Keep card dust out of a bearing stub's recess on the side of a robot's wrist. The recess is 118 mm across, in a flat machined face about 147 mm across, and three M4 threads lie evenly on a 129 mm circle. Screw heads inside end 4 mm below that face. Nothing loads the part except a knock or a cleaning cloth, and it comes off only for service. One per robot makes 1,500 a year.

A flat disc is enough, because the screw heads inside already end below the face. I laser-cut it from 4 mm mild steel. Forming a domed cap would need a tool and gain nothing.

The diameter is 143 mm. That leaves 2.5 mm of metal outside the countersinks and keeps the rim about 2 mm inside the edge of the face, so it does not catch a sleeve or cloth. Countersunk M4 screws finish flush for the same reason; the sinks are about 2.2 mm deep, which leaves 1.8 mm of straight hole under them. Tumbling takes the burr off the cut edge, and blackening is enough protection indoors.

The part in OpenSCAD (millimetres):

```openscad
// Wrist cap.

$fn = 96;

eps = 0.1;

// M4 countersunk screws
screw = 4;
clear = 4.5;
sink_r = 1.12 * screw;

wrist_cap_d = 143;
wrist_cap_t = 4;
wrist_cap_screws_d = 129;
wrist_cap_screws = 3;

module ring(d, count, start = 0) {
    for (k = [0 : count - 1])
        rotate([0, 0, start + 360 * k / count])
            translate([d / 2, 0, 0])
                children();
}

// What one screw takes away, below and just above z = 0.
module csk(depth) {
    hole = clear / 2;
    rotate_extrude()
        polygon([
            [0, eps],
            [sink_r + eps, eps],
            [hole, hole - sink_r],
            [hole, -depth - 1],
            [0, -depth - 1]
        ]);
}

difference() {
    cylinder(d = wrist_cap_d, h = wrist_cap_t, $fn = 360);
    translate([0, 0, wrist_cap_t])
        ring(wrist_cap_screws_d, wrist_cap_screws, 90)
            csk(wrist_cap_t);
}
```
